The saddle joins a vertical guide carriage, a lead-screw nut and a hinged needle arm in a plate washer. x forward from the carriage's face, z from the carriage's centre, y from the middle plane, in mm.
- Carriage: four M3 threads at y ±7.5, z ±8.
- Nut: flange face at z -59, axis x 11.5, barrel 10.2 x 11.5, two M3 screws at y ±8. The 8 mm screw's end is at z -32.5 with the saddle up, and at -7.5 with it 25 lower.
- Arm: turns on a 4 mm pin at x 6, z 14. Its cheeks are 29.6 apart, with a 0.8 washer on each side. Raised, it leans on an M3 screw head on each side at x 14.8, z 3.4.
- Arm rest: bolted to the front by two M3 screws at y ±7, z 13.5; its lower edge is at z 6. It supports the arm at x 59.
- With 50 N on the needle head, the pin is pulled up with 117 N and the rest pressed down with 167 N.
- The deck's top is at z -56 with the saddle up; no gap may open there for a finger.
- Salt splashes; 1,500 a year.

All the interfaces lie on the faces of one plain block, so milling from 6061 suits it. The block is 28 mm wide, which fills the arm's cheeks with their washers. It is 21.5 mm deep and 80 mm high, from z -59 to 21, so it still reaches into the deck when fully raised.

A 9 mm bore runs 55 mm up from below to clear the lead screw. At the bottom of the stroke 3.5 mm remains above the screw's end. The bore's mouth is widened to 10.4 mm for the nut's barrel.

The pin's hole is reamed to 4.03 mm, and a set screw from the top locks the pin. Heads of the four carriage screws sink 4 mm into the front, so the arm rest can lie flat.

The rest is the heavy case: 167 x 37.5 / 7.5 = 835 N on its two screws, or 83 MPa in each M3. Their threads are 8 mm deep in the aluminium.

Salt splashes pit bare 6061 where it meets the brass nut and the stainless screws. The machined block is therefore anodised, 10 µm thick, and sealed; the pin's hole then closes to about 4.02 mm and still takes the pin.

The part in FreeCAD (millimetres):

```python
"""Saddle, in the whole washer's coordinates: the brief's datum lies at x 19, y 59, z 137, and the axes point the same ways."""

import FreeCAD as App
import Part
from FreeCAD import Vector

UP = Vector(0, 0, 1)
DOWN = Vector(0, 0, -1)
REAR = Vector(-1, 0, 0)
RIGHT = Vector(0, 1, 0)
THREAD_PITCH = {3: 0.5, 4: 0.7, 6: 1}
M3_CLEAR = 3.4
PLATE_Y = 59
SHEET_T = 1.5
BRACKET_T = 3
PANEL_X = 4.5
PANEL_IN = PANEL_X + SHEET_T
LIFT_X = 30.5
LEAD_SCREW_L = 60
GUIDE_X = PANEL_IN + BRACKET_T
GUIDE_H = 10
BLOCK_Z = 137
BLOCK_HOLES = [(PLATE_Y + y, BLOCK_Z + z) for y in (-7.5, 7.5) for z in (-8, 8)]
SADDLE_X, SADDLE_HALF, SADDLE_Z = (GUIDE_X + GUIDE_H, 40.5), 14, (78, 158)
NUT_HOLES = [(LIFT_X, PLATE_Y + y) for y in (-8, 8)]
HINGE_X = 25
HINGE_Z = 151
HINGE_D = 4
ARM_SWING = 105
TAIL_L = 14
TAIL_DROP = 3
ARM_STOP = App.Rotation(Vector(0, 0, 1), ARM_SWING).multVec(Vector(1.5 - TAIL_L, -TAIL_DROP - 2.75, 0)) + Vector(HINGE_X, HINGE_Z, 0)
REST_HOLES = [(PLATE_Y + y, 150.5) for y in (-7, 7)]


def bore(at, along, d, depth, tap=0, ream=0):
    drill = ream or (d - THREAD_PITCH[d] if tap else d)
    cuts = [Part.makeCylinder(drill / 2, depth, at, along)]
    if tap:
        cuts.append(Part.makeCylinder(d / 2, tap, at, along))
    return cuts


SADDLE_BORES = bore(Vector(LIFT_X, PLATE_Y, SADDLE_Z[0]), UP, 9, LEAD_SCREW_L - 5)
SADDLE_BORES += bore(Vector(LIFT_X, PLATE_Y, SADDLE_Z[0]), UP, 10.4, 12)
for x, y in NUT_HOLES:
    SADDLE_BORES += bore(Vector(x, y, SADDLE_Z[0]), UP, 3, 10, tap=8)
for y, z in BLOCK_HOLES:
    SADDLE_BORES += bore(Vector(SADDLE_X[1], y, z), REAR, M3_CLEAR, SADDLE_X[1] - SADDLE_X[0])
    SADDLE_BORES += bore(Vector(SADDLE_X[1], y, z), REAR, 6, 4)
SADDLE_BORES += bore(Vector(HINGE_X, PLATE_Y - SADDLE_HALF, HINGE_Z), RIGHT, 3.8, 2 * SADDLE_HALF, ream=HINGE_D + 0.03)  # anodising closes it by 0.01
SADDLE_BORES += bore(Vector(HINGE_X, PLATE_Y, SADDLE_Z[1]), DOWN, 3, 8, tap=7)
for y, z in REST_HOLES:
    SADDLE_BORES += bore(Vector(SADDLE_X[1], y, z), REAR, 3, 10, tap=8)
for side in (-1, 1):
    SADDLE_BORES += bore(Vector(ARM_STOP.x, PLATE_Y + side * SADDLE_HALF, ARM_STOP.y), Vector(0, -side, 0), 3, 8.5, tap=7)

saddle = Part.makeBox(SADDLE_X[1] - SADDLE_X[0], 2 * SADDLE_HALF, SADDLE_Z[1] - SADDLE_Z[0],
                      Vector(SADDLE_X[0], PLATE_Y - SADDLE_HALF, SADDLE_Z[0]))
saddle = saddle.cut(SADDLE_BORES).removeSplitter()

result = saddle
Part.show(result)
```
